We need the oil tank of a wall-hung lubrication unit, 1,500 a year. It hangs under a flat lid and must take 5.5 litres of mineral oil, filled to 17 mm below the lid, with the pump inside.

Datum: centre of the rim's top face, x away from the wall, y along it.

- Lid: M4 screws at x ±58, y 0 and ±109.5. Each enters a brass insert, 5.6 mm across and 8.4 long.
- Pump and fittings: they hang within x ±50 and y -90 to 111, down to 236 mm, and displace about 0.3 litre.
- Drain: low in the +x side at y -72. A brass bush, 21 mm across, 10 long, knurled and grooved, takes a G3/8 plug. The plug's flat ring measures 17 x 23 mm.
- Room: x from -70 to 65. The tank must drop straight down past fittings at x 65.

Coolant splashes the outside. The tank weighs on the wall bolts, so keep it light.

The tank must be light, oil-tight and made 1,500 times a year, so I mould it in one piece from PA6, which stands mineral oil. Walls and floor are 2.5 mm thick below the rim.

The floor measures 120 x 223 mm and the height is 250. With 0.6 degrees of draft the walls open upward and leave the mould. The rim, 129 x 232 mm, stays within x 65.

The six inserts sit in bosses inside the rim. Below them I notch the corners and run a groove up each long wall. The insert holes then open into free air 231 mm above the tank's underside, and no thick plastic is left under the bosses. These holes measure 5.2 mm at the rim and 5.13 at the insert's lower end, so a 5.6 mm insert pressed in hot melts its knurl at least 0.2 mm into the plastic all round. In a 5.6 mm hole it would have almost no plastic to melt into, and could pull out under the full tank.

The drain bush is moulded in behind a 2 mm lip. The plug's ring seals on that lip, outside the seam between brass and plastic, so oil creeping along the seam cannot get out. The boss round the bush is hollowed from below to keep its foot thin. The drain's sunk seat needs a slide in the mould.

The part in CadQuery (millimetres):

```python
"""Tank. The origin is the centre of its underside, z up; the rim's top face lies at z 250."""

from math import radians, tan

import cadquery as cq

G3_8 = (16.662, 1.337)
TANK_W, TANK_L, TANK_H, TANK_R, FLOOR_R, TANK_DRAFT = 120, 223, 250, 3, 2, 0.6
TANK_WALL = 2.5
NOTCH, GROOVE_W, GROOVE_DEPTH, LEDGE_Z = 9, 14, 8, 231
RIM_W, RIM_L, RIM_H, RIM_R = 129, 232, 8, 6.5
RIM_SCREW_X, RIM_SCREW_Y = RIM_W / 2 - RIM_R, RIM_L / 2 - RIM_R
RIM_SCREWS = [(i * RIM_SCREW_X, j * RIM_SCREW_Y) for i in (-1, 1) for j in (-1, 0, 1)]
RIM_BOSS_D = 11
INSERT_HOLE_D = 5.2  # the insert, 5.6 across its knurl, melts its way in
LID_INSERT_L = 8.4
CORE_TIP_D = 4.8
DRAIN_Y, DRAIN_Z, DRAIN_SEAT_D = -72, 17, 28
DRAIN_BOSS_D, DRAIN_BOSS_L, BUSH_D, BUSH_L, BUSH_GROOVE_D, BUSH_GROOVE = 27, 14, 21, 10, 19.5, (-6, -4)
DRAIN_LIP, DRAIN_MOUTH = 2, 17  # the ring seals on this lip of the tank, outside the seam round the bush


def tap_drill(thread):
    return round((thread[0] - thread[1]) * 20) / 20


def rounded(w, l, r):
    return cq.Sketch().rect(w, l).vertices().fillet(r).reset().wires().val()


def flared(wire, z, height, draft=TANK_DRAFT):
    """A body from the outline at z, growing by the draft on the way up."""
    end = wire.offset2D(height * tan(radians(draft)), "intersection")[0]
    return cq.Workplane(
        obj=cq.Solid.makeLoft([wire.moved(cq.Location((0, 0, z))), end.moved(cq.Location((0, 0, z + height)))])
    )


def tank_plan(wall=0):
    plan = (
        cq.Sketch()
        .rect(TANK_W, TANK_L)
        .rarray(TANK_W, TANK_L, 2, 2)
        .rect(2 * NOTCH, 2 * NOTCH, mode="s")
        .reset()
        .rarray(TANK_W, 1, 2, 1)
        .rect(2 * GROOVE_DEPTH, GROOVE_W, mode="s")
        .reset()
        .vertices()
        .fillet(TANK_R)
        .reset()
        .wires()
        .val()
    )
    return plan.offset2D(-wall)[0] if wall else plan


def drain_coring():  # hollows the foot of the drain's boss from below
    boss = (
        cq.Workplane("YZ", origin=(TANK_W / 2, DRAIN_Y, DRAIN_Z))
        .circle(DRAIN_BOSS_D / 2 - 0.5)
        .extrude(-DRAIN_BOSS_L)
    )
    return (
        flared(rounded(DRAIN_BOSS_L - 2 * TANK_WALL, DRAIN_BOSS_D - 4, 1), 0, DRAIN_Z, -1)
        .translate((TANK_W / 2 - DRAIN_BOSS_L / 2, DRAIN_Y, 0))
        .cut(boss)
    )


def drain_port(bore=G3_8[0]):  # seat, mouth, and the room of the G3/8 bush with its bore
    groove_in, groove_out = (z - DRAIN_LIP for z in BUSH_GROOVE)
    bush_end = -DRAIN_LIP - BUSH_L
    return (
        cq.Workplane("XY", origin=(TANK_W / 2, DRAIN_Y, DRAIN_Z))
        .polyline([
            (1, 0),
            (1, DRAIN_SEAT_D / 2),
            (0, DRAIN_SEAT_D / 2),
            (0, DRAIN_MOUTH / 2),
            (-DRAIN_LIP, DRAIN_MOUTH / 2),
            (-DRAIN_LIP, BUSH_D / 2),
            (groove_out, BUSH_D / 2),
            (groove_out, BUSH_GROOVE_D / 2),
            (groove_in, BUSH_GROOVE_D / 2),
            (groove_in, BUSH_D / 2),
            (bush_end, BUSH_D / 2),
            (bush_end, bore / 2),
            (-DRAIN_BOSS_L - 1, bore / 2),
            (-DRAIN_BOSS_L - 1, 0),
        ])
        .close()
        .revolve(360, (0, 0, 0), (1, 0, 0))
    )


def insert_core():  # the core of an insert's hole, from the rim down
    return (
        cq.Workplane("XZ")
        .polyline([
            (0, 0),
            (INSERT_HOLE_D / 2, 0),
            (INSERT_HOLE_D / 2 - 0.04, -LID_INSERT_L - 1),
            (CORE_TIP_D / 2, LEDGE_Z - TANK_H),
            (0, LEDGE_Z - TANK_H),
        ])
        .close()
        .revolve(360, (0, 0, 0), (0, 1, 0))
    )


def at_screws(body, z):
    return cq.Workplane(origin=(0, 0, z)).pushPoints(RIM_SCREWS).eachpoint(lambda loc: body.moved(loc))


def tank_bodies():
    """The tank's outside, and the room inside it."""
    grow, shelf = LEDGE_Z * tan(radians(TANK_DRAFT)), LEDGE_Z + TANK_WALL
    ledge = rounded(TANK_W + 2 * grow, TANK_L + 2 * grow, TANK_R + grow)
    outside = (
        flared(tank_plan(), 0, LEDGE_Z)
        .faces("<Z")
        .edges()
        .fillet(FLOOR_R)
        .union(flared(ledge, LEDGE_Z, TANK_H - RIM_H - LEDGE_Z))
        .union(flared(rounded(RIM_W, RIM_L, RIM_R), TANK_H, -RIM_H, 1))
        .cut(drain_coring())
    )

    mouth = rounded(TANK_W + 2 * (grow - TANK_WALL), TANK_L + 2 * (grow - TANK_WALL), TANK_R)
    screw_boss = cq.Solid.makeCone(RIM_BOSS_D / 2 + 0.2, RIM_BOSS_D / 2, TANK_H - shelf)
    foot, top = (DRAIN_BOSS_D + 1) / 2, (DRAIN_BOSS_D + 1) / 2 - DRAIN_Z / tan(radians(88))
    boss_plane = cq.Plane(
        origin=(TANK_W / 2 - DRAIN_BOSS_L, DRAIN_Y, DRAIN_Z), xDir=(0, 1, 0), normal=(1, 0, -tan(radians(1)))
    )
    drain_boss = (
        cq.Workplane(boss_plane)
        .circle(DRAIN_BOSS_D / 2)
        .extrude(DRAIN_BOSS_L)
        .polyline([(-foot, -DRAIN_Z), (foot, -DRAIN_Z), (top, 0), (-top, 0)])
        .close()
        .extrude(DRAIN_BOSS_L)
    )
    room = (
        flared(tank_plan(TANK_WALL), TANK_WALL, LEDGE_Z)
        .union(flared(mouth, shelf, TANK_H - shelf))
        .cut(at_screws(screw_boss, shelf))
        .cut(drain_boss)
    )
    return outside, room


outside, room = tank_bodies()
result = (
    outside.cut(room)
    .cut(at_screws(insert_core().val(), TANK_H))
    .cut(drain_port(tap_drill(G3_8)))
)
```
